Two idler gears, one above the other, turn independently on this fixed pin in the side arm of a robot's wrist. The iron housing offers a 12 mm bore, 34 mm deep, in a machined floor; from that floor outwards, the gears' 6001 bearings (12 × 28 × 8 mm) are centred at 9.5 and 30.5 mm, with a 13 mm spacer sleeve between them, and the arm's cover lies at 42 mm. At peak the teeth push the first bearing with 1,370 N and the second with 550 N, both the same way; the bearings must not shift endways, and 12 pins are made a year.

A pin held at one end only is a cantilever, and its worst section lies at the housing floor. The moment there is 1,370 × 9.5 + 550 × 30.5 = 29,800 N mm, which gives about 175 MPa in a 12 mm pin. The housing's bore rules out a thicker one there, as the bearings' bore does above the collar, so the material has to answer: 42CrMo4 keeps a good margin where mild steel, which yields at 235 MPa, would leave little.

It is turned in one piece, 63.5 mm long. The lower 26 mm measures 12.03 mm and is pressed into the bore. A collar 16 mm across and 5.5 high rests on the floor and sets the first bearing's height. Above it the pin is 12.01 mm, a light press for inner rings that do not turn. The spacer carries the second bearing, and a snap ring in a groove near the top closes the stack, leaving 4.5 mm below the cover.

CAD program (build123d, mm):

```python
"""Idler pin. Its collar, a spacer and a snap ring locate both idlers' bearings.
z runs outwards from the pin's inner end; the housing's floor lies at z = 26."""

from collections import namedtuple
from itertools import accumulate
from build123d import *

BEARINGS = {"6001": (12, 28, 8, 17.1), "6205": (25, 52, 15, 33.6), "6808": (40, 52, 7, 44), "6008": (40, 68, 15, 49), "6010": (50, 80, 16, 60)}  # bore, outside, width, inner ring
EDGE = 0.5
SLIP = 0.03  # a keyed hub slides on by hand, in the wrist wet with retaining compound, up to its snap ring or shoulder
SNAP_RINGS = {12: (11.4, 1, 1.3), 25: (24.2, 1.2, 1.75), 40: (39, 1.5, 2.3)}  # series SW; shaft: groove, thickness, radial width
RING_PLAY = 0.1
RING_LAND = 3
Gear = namedtuple("Gear", "module teeth width bore hub hub_d socket journal keyed backlash fit shoulder", defaults=(0, 0, 0, 0, True, 0.15, SLIP, 0))
CHAMBER_Y = -159
SIDE_PLANES = {"J5": 162, "J6": 183}
IDLER, IDLER_PIN_START, IDLER_PIN_SEAT, IDLER_COLLAR_D = Gear(2, 44, 14, 28, keyed=False, fit=-0.02, shoulder=2.5), 133, 12.03, 16  # the bearing's seat in the gear, 0.02 under 28, is P6
Shaft = namedtuple("Shaft", "d bore start end keys rings")  # the middle of each key, and the nearer face of each snap ring


def both(span, middle=0):
    return middle - span / 2, middle + span / 2


def axis_of(place):
    return Plane(place).z_dir


def outline_of(points):
    with BuildSketch(mode=Mode.PRIVATE) as outline:
        with BuildLine():
            Polyline(*points, close=True)
        make_face()
    return outline.sketch


def revolved(points, place=Pos(), mode=Mode.ADD):
    """A body from (radius, z) points."""
    revolve(place * (Plane.XZ * outline_of(points)), Axis(place.position, axis_of(place)), mode=mode)


def turned(outside, bore=(), start=0):
    """Steps of (diameter, length) up from start, with lead-in chamfers at both ends."""
    def chain(steps, way):
        levels = list(accumulate((length for _, length in steps), initial=start))
        points = [(d / 2, z) for (d, _), a, b in zip(steps, levels, levels[1:]) for z in (a, b)]
        (r0, z0), (r1, z1) = points[0], points[-1]
        return ([(r0 - way * EDGE, z0), (r0, z0 + EDGE)] if r0 else [points[0]]) + points[1:-1] + ([(r1, z1 - EDGE), (r1 - way * EDGE, z1)] if r1 else [points[-1]])
    inside = chain(bore or [(0, sum(length for _, length in outside))], -1)
    revolved(chain(outside, 1) + inside[::-1])


def shaft_grooves(shaft):
    """Diameter, start and end of each snap ring's groove."""
    d, thickness, _ = SNAP_RINGS[shaft.d]
    return [(d, *both(thickness + RING_PLAY, z + thickness / 2 - shaft.start)) for z in shaft.rings]


def grooved(grooves):
    for d, start, end in grooves:
        revolved([(d / 2, start), (d, start), (d, end), (d / 2, end)], mode=Mode.SUBTRACT)


IDLER_RING_Z = IDLER.shoulder + BEARINGS["6001"][2]
IDLER_PIN = Shaft(12, 0, IDLER_PIN_START, SIDE_PLANES["J6"] + IDLER_RING_Z + RING_LAND, (), (SIDE_PLANES["J6"] + IDLER_RING_Z,))


def idler_pin_blank():
    seat, collar = -CHAMBER_Y - IDLER_PIN.start, SIDE_PLANES["J5"] + IDLER.shoulder + CHAMBER_Y
    with BuildPart() as blank:
        turned([(IDLER_PIN_SEAT, seat), (IDLER_COLLAR_D, collar), (IDLER_PIN.d + 0.01, IDLER_PIN.end - IDLER_PIN.start - seat - collar)])
    return blank.part


blank = idler_pin_blank()
with BuildPart() as part:
    add(blank)
    grooved(shaft_grooves(IDLER_PIN))

result = part.part
```
